The needle of a gas flowmeter is screwed in and out by a knob. This part guides its stem, seals it and limits its travel.

Datum: the front face of the meter's acrylic body, positive outward.
- Port in the body: M12 x 1, relieved to 3 mm deep, thread to 16 mm. A recess of 17 mm, 1.5 mm deep, holds a 13 x 2 O-ring that needs a flat cover.
- The stem has an M7 x 0.5 thread. Behind it a 7.9 mm piston lies from -12 to -4 mm when the needle is shut. The piston's groove, 5.6 mm in diameter, holds a 1.5 mm O-ring at -8 mm.
- The needle opens by 4 mm and must then stop; it must never screw right out.
- The knob begins at +16 mm.
- Nitrogen at 4 bar; the setting must not drift.
- One per meter, 300 a year.

The stem's seal and thread must share one axis, or the O-ring wears on one side. I therefore turn the bonnet from hexagon brass and cut both threads and the seal's bore in one chucking. It is nickel plated.

The bore is 8 mm and 11 mm deep. It squeezes the 1.5 mm cord into 1.2 mm, or 20%, and the O-ring stays inside it over the full travel. At the body's face the bore narrows to the M7 thread. That shoulder stops the piston after exactly 4 mm, eight turns, and keeps the needle in.

The bore's mouth, at -11 mm, is flared to 9 mm over a depth of 1.4 mm, about 20° a side. On its groove the O-ring stands 5.6 + 2 x 1.5 = 8.6 mm across, so a sharp edge at 8 mm could cut it as the piston goes in, and the stem would leak. The flare ends at -9.6 mm, clear of the O-ring when the needle is shut.

Gas pushes the stem out with 0.4 x 50 = 20 N, which so fine a thread holds by friction. A 14 mm neck makes the thread 14 mm long and ends 2 mm short of the knob.

The 19 mm hexagon, 6 mm thick, covers the 17 mm O-ring recess. The M12 shank is 11 mm long.

The part in build123d (millimetres):

```python
"""Bonnet."""

from build123d import *

PORT_D = 12
PORT_IN = 11
HEX = 19
BONNET_HEX = 6
BONNET_OUT = 14
BONNET_D = 14
PISTON_D = 8
BORE_FLARE = (0.5, 1.4)  # a side, and deep
STEM_THREAD = 7
UP = (Align.CENTER, Align.CENTER, Align.MIN)
DOWN = (Align.CENTER, Align.CENTER, Align.MAX)


def span(x0, x1, y0, y1):
    """The corners of a rectangle."""
    return [(x0, y0), (x1, y0), (x1, y1), (x0, y1)]


def turned(*steps, bore=0):
    """A round piece along z from steps of (diameter, from, to)."""
    with BuildPart() as p:
        with BuildSketch(Plane.XZ):
            for d, z0, z1 in steps:
                Polygon(span(bore / 2, d / 2, z0, z1), align=None)
        revolve(axis=Axis.Z)
    return p.part


def hexagon(flats, z0, z1, *steps, bore=0):
    """A hexagon along z with round steps, bored through."""
    with BuildPart() as p:
        with BuildSketch(Plane.XY.offset(z0)):
            RegularPolygon(flats / 2, 6, major_radius=False)
        extrude(amount=z1 - z0)
        if steps:
            add(turned(*steps))
        if bore:
            Hole(bore / 2)
    return p.part


with BuildPart() as p:
    add(hexagon(HEX, 0, BONNET_HEX, (PORT_D, -PORT_IN, 0), (BONNET_D, 0, BONNET_OUT), bore=STEM_THREAD))
    Cylinder(PISTON_D / 2, PORT_IN, align=DOWN, mode=Mode.SUBTRACT)
    with Locations((0, 0, -PORT_IN)):  # the mouth is flared to let the needle's O-ring in
        Cone(PISTON_D / 2 + BORE_FLARE[0], PISTON_D / 2, BORE_FLARE[1], align=UP, mode=Mode.SUBTRACT)

result = p.part
```
